- Couples an actuator's rod to the scrub head of a floor-cleaning robot, and must come out for service.
- Rod: 20.6 mm thick at its eye, bore 8.1 mm, centred between two ears.
- Ears: 5 mm thick, inner faces 35 mm apart, each with an upright slot 8.3 mm wide. The pin slides and turns in these slots.
- A washer under the pin, 21 mm bore and 34 mm outside, passes a spring's push to it: up to 280 N at work on a level floor, up to 460 N when a bump lifts the head and the pin reaches the foot of its slots, and 20 N with the pin at the top of its slots.
- The scrub head weighs 17 kg and hangs on the pin when it is raised.
- Peak load: 900 N along the rod, taken by both ears.
- The ears rise through a chassis notch 60 mm wide, and the pin goes with them.
- Damp air, some splashes.
- Quantity: 300 a year.

A plain round pin with a head at one end and a clip at the other can be pulled by hand once the clip is off, but only with the load off it. First rest the scrub head on the floor, run the rod up until the pin is just short of the top of its slots, and switch the power off: the spring then pushes with little more than 20 N. Pulled with the head raised, the pin would drop its 17 kg; pulled with the head pressed down, it would let up to 280 N of spring, or 460 N if the head stands on a bump, drive the washer up the rod. I turn it from free-cutting steel bar and zinc plate it, since that steel would rust in the damp.

The shank is 7.94 mm, to slide in the slots and the rod's eye. Between head and clip groove there are 45.9 mm for 45 mm of ears, so it keeps 0.9 mm of play and doesn't bind. The head is 12 mm across and 3 mm thick, too wide for the slot. The groove, 6 mm in diameter and 0.8 mm wide, takes a standard DIN 6799 clip. Overall the pin is 52.2 mm long and passes the 60 mm notch.

In bending, each ear takes 450 N at about 14.9 mm from the centre of its half of the rod's load: 6,700 N mm / 49 mm³ = 136 MPa, roughly a third of drawn bar's yield. A 0.8 mm chamfer leads it in.

The part in CadQuery (millimetres):

```python
"""Head pin."""

import cadquery as cq

PLATE = 5                                 # thickness of each ear
CLEVIS_PIN_D = 8
PIN_PLAY = 0.9
LIFT_EAR_GAP = 35
HEAD_PIN_GRIP = 2 * PLATE + LIFT_EAR_GAP + PIN_PLAY


def turned(*profile):
    """A body of revolution about z, from points (radius, z)."""
    return cq.Workplane("XZ").polyline(profile).close().revolve(360, (0, 0), (0, 1))


diameter = CLEVIS_PIN_D
grip = HEAD_PIN_GRIP
groove_d = 6
groove_w = 0.8

r, end = diameter / 2 - 0.03, -grip - groove_w - 2.5
result = turned((0, 3), (0, end), (r - 0.8, end), (r, end + 0.8), (r, -grip - groove_w), (groove_d / 2, -grip - groove_w), (groove_d / 2, -grip),
                (r, -grip), (r, 0), (0.75 * diameter, 0), (0.75 * diameter, 3))
```
